This conductor gathers the current at one pole of a solar laminate and brings it out to a terminal in a junction box.

- Datum: the box's centre, on the middle line of a 22.6 mm strip between cells, level with the cells' front faces.
- Nine wires from each side end near the middle line, 19.6 to 165.2 mm along, just in front of the datum plane. They bring 13.3 A.
- The terminal's rear face is 6.3 mm behind the datum plane; its copper starts 3.6 mm from the box's centre.
- The way out is an opening 10 mm long and 12 mm across. The box is fitted after laminating.
- Another pole's copper stands 0.7 mm beyond the centre, 12 V away, under silicone.
- For looks, the visible copper ends at 173 mm.
- The laminate's edge is at 218.4 mm; live metal stays 10.4 mm inside it.
- 1,000,000 a year.

All 13.3 A of the module passes through this piece, and its end must stand upright until the box is on. Soft copper ribbon does both: it comes solder-dipped on a spool, is bent up at one end and cropped, and is folded over later.

The section is 8 x 0.4 mm, so the current density is 13.3/3.2 = 4.2 A/mm². Current builds up along the wires, and the flat part loses about 13.3² x 0.0054 x (0.146/3 + 0.019) = 0.06 W. The 8 mm width passes the 12 mm opening with 2 mm on each side.

The end rises 0.7 mm from the box's centre, which keeps 1.4 mm to the other pole. Folded outward, it reaches 10 mm from the centre and laps the terminal by 6.4 mm, a solder joint of 51 mm². The bends have an inside radius of 0.4 mm, one thickness. The far end stops at 173 mm, 45 mm inside the laminate's edge.

CAD program (build123d, mm):

```python
"""Short centre ribbon."""

from math import pi
from build123d import *

RIBBON_W, RIBBON_T, RIBBON_L = 8, 0.4, 346
LEAD_X, LEAD_END, BEND_R = 0.7, 10, 0.4  # ribbon ends that rise into the boxes and fold apart onto the terminals
LIP = 3
GLASS_T = 3.2
FRONT_T = 0.45
REAR_T = 0.66
SEAL_T = 0.5
BACKSHEET_PLIES = {"primer": 0.025, "PET": 0.3, "PVDF": 0.025}  # from the encapsulant to the weather
BACKSHEET_T = round(sum(BACKSHEET_PLIES.values()), 2)
BOND = 0.02  # drawn each side of the front film, which in truth wets glass and cells without a gap
GLASS_Z = LIP + SEAL_T
FRONT_Z = GLASS_Z + GLASS_T + BOND
CELL_Z = FRONT_Z + FRONT_T + BOND
BACKSHEET_Z = CELL_Z + REAR_T
BACK_Z = BACKSHEET_Z + BACKSHEET_T
BOX_WALL = 2
BED_T = 1
BOX_Z = BACK_Z + BED_T
TERMINAL_T = 0.8
REST = (1.2, 7, 1.5)
TERMINAL_Z = BOX_WALL + REST[2]
TERMINAL_TOP = TERMINAL_Z + TERMINAL_T
FOLD_H = BOX_Z + TERMINAL_TOP + RIBBON_T - CELL_Z
LEAD_H = FOLD_H + LEAD_END - LEAD_X - 2 * (BEND_R + RIBBON_T) + pi / 2 * (BEND_R + RIBBON_T / 2)
folded = True
end = RIBBON_L / 2
folded = folded

with BuildPart() as ribbon:
    with BuildSketch(Plane.XZ), Locations((LEAD_X, 0)):
        loop = RectangleRounded(2 * end, FOLD_H if folded else 2 * LEAD_H, BEND_R + RIBBON_T, align=Align.MIN)
        offset(loop, -RIBBON_T, mode=Mode.SUBTRACT)
        Polygon((0, 0), (end - LEAD_X, 0), (end - LEAD_X, 1), (LEAD_END - LEAD_X, 1), (LEAD_END - LEAD_X, LEAD_H),
                (0, LEAD_H), align=None, mode=Mode.INTERSECT)
    extrude(amount=RIBBON_W / 2, both=True)

result = ribbon.part
```
